On a folding step stool, this cover hides a sawn deck end and the steel hinge plate beside it. Distances run from the stool's middle, the seam and the tread's top. The deck ends about 168 mm along; its long edge is 107.5 mm out and 7 mm deep, and below that a skirt leans outward and must stay free. The plate's outer face is 173.8 mm along, with rivet heads out to 177. Its lower edge is 14 mm down near the seam, 34 mm down at 73 mm out and 24 mm down at 101 mm out. It offers a 6.2 mm hole, 31 mm out and 7 mm down. The deck takes a 4 mm rivet 161.5 mm along and 78 mm out. Round the hinge axis, at the seam and 7 mm down, the opposite cover's 13.5 mm eye needs room to turn. People tread on the top. Make 100,000 a year.

The cover has closed corners and a varying depth, which suits a moulding in black PP. The top is 3 mm thick and rests on the deck, so a shoe's weight passes straight through. The cheek is 2 mm, with its outer face 178 mm along at the top and leaning out 4° downward, which clears the rivet heads.

The cheek's lower edge follows the plate: shallow near the seam, deepest 63 mm out, then rising again. At the long edge the wall stops 7 mm below the tread, so the skirt can pass.

One rivet 78 mm from the seam would let the far end lift. A hollow 5.5 mm peg on the cheek therefore enters the plate's hole. The rivet hole keeps 3.95 mm of plastic to the cover's edge. Round the hinge the cover is cut back to a 7.5 mm radius, 0.75 mm clear of the eye.

The model, in CadQuery:

```python
"""Right end cap. The left cap's cheek ends in an eye round the hinge rivet's head; the right one is cut back round that eye."""

from math import radians, tan
import cadquery as cq

SPLAY = 4
LEG_Y = 78
CAP_W, CAP_FROM, CAP_L = 22.5, 1, 110
CAP_X = 178
CAP_TOP, CAP_WALL, CAP_LIP, CAP_R = 3, 2, 10, 1.5
CHEEK = [(0, 17), (42, 17), (63, 41.5), (115, 26.5)]
CAP_DEPTH = max(down for _, down in CHEEK)
CAP_RIVET_X, CHEEK_R, NOTCH_R = 161.5, 4, 7.5
PEG_Y, PEG_D, PEG_BORE, PEG_L = 31, 5.5, 3, 8  # hollow peg that holds the seam end down in the hinge plate
CAP_DRAFT = 3
PIVOT_DOWN = 7
CORE_DRAFT = 0.5
SMALL_HOLE = 4.1


def drafted_block(x_min, x_max, y_min, y_max, top, radius):
    """A block that widens downward, sized at z = 0, with its top outer end corner rounded."""
    bottom = top - CAP_DEPTH
    splay, slope = tan(radians(SPLAY)), tan(radians(CAP_DRAFT))
    across = [
        (x_max - splay * top, top),
        (x_max - splay * bottom, bottom),
        (x_min + slope * bottom, bottom),
        (x_min + slope * top, top),
    ]
    along = [
        (y_min + slope * top, top),
        (y_min + slope * bottom, bottom),
        (y_max - slope * bottom, bottom),
        (y_max - slope * top, top),
    ]
    corner = cq.Vertex.makeVertex(across[0][0], along[0][0], top)
    return (
        cq.Workplane("XZ").polyline(across).close().extrude(3 * CAP_L, both=True)
        .intersect(cq.Workplane("YZ").polyline(along).close().extrude(3 * CAP_W, both=True))
        .edges().filter(lambda e: e.distance(corner) < 0.001)
        .fillet(radius)
    )


def cap_block():
    """The outside of an end cap. The origin is on top, where the outer edge meets the seam."""
    return drafted_block(-CAP_W, 0, -CAP_L, -CAP_FROM, 0, CAP_R)


def pivot_arch(radius):
    """An arch over the hinge's axis, open downward, through the width of an end cap."""
    foot = radius + CAP_DEPTH * tan(radians(CAP_DRAFT))
    return (
        cq.Workplane("YZ", origin=(0, 0, -CAP_TOP - PIVOT_DOWN))
        .moveTo(-radius, 0)
        .threePointArc((0, radius), (radius, 0))
        .lineTo(foot, -CAP_DEPTH)
        .lineTo(-foot, -CAP_DEPTH)
        .close()
        .extrude(2 * CAP_W, both=True)
    )


low, pivot = -2 * CAP_DEPTH, -CAP_TOP - PIVOT_DOWN

edge = [(-y, -down) for y, down in CHEEK]
below = (
    cq.Workplane("YZ")
    .polyline(edge + [(edge[-1][0], low), (CAP_W, low)])
    .close()
    .extrude(2 * CAP_W, both=True)
    .edges("|X").filter(lambda e: -CAP_L < e.Center().y < -NOTCH_R)
    .fillet(CHEEK_R)
)
cap = cap_block().cut(below).cut(pivot_arch(NOTCH_R))

for down, reach in ((CAP_TOP, CAP_L - CAP_WALL), (CAP_LIP, 2 * CAP_L)):  # room for the deck, and under the lip
    cap = cap.cut(drafted_block(-CAP_WALL - 2 * CAP_W, -CAP_WALL, -reach, CAP_W, -down, CAP_R / 2))

peg = (
    cq.Workplane("ZY", origin=(-CAP_WALL / 2, -PEG_Y, pivot))
    .circle(PEG_D / 2)
    .extrude(PEG_L, taper=CORE_DRAFT)
)
cap = (
    cap.union(peg)
    .edges(cq.selectors.NearestToPointSelector((-CAP_WALL / 2, -PEG_Y, pivot)))
    .fillet(CAP_WALL / 4)
)

bore = (
    cq.Workplane("YZ", origin=(-CAP_WALL / 2 - PEG_L, -PEG_Y, pivot))
    .circle(PEG_BORE / 2)
    .extrude(PEG_L)
)
rivet_hole = (
    cq.Workplane("XY", origin=(CAP_RIVET_X - CAP_X, -LEG_Y, 0))
    .circle(SMALL_HOLE / 2)
    .extrude(CAP_DEPTH, both=True)
)

result = cap.cut(bore).cut(rivet_hole)
```
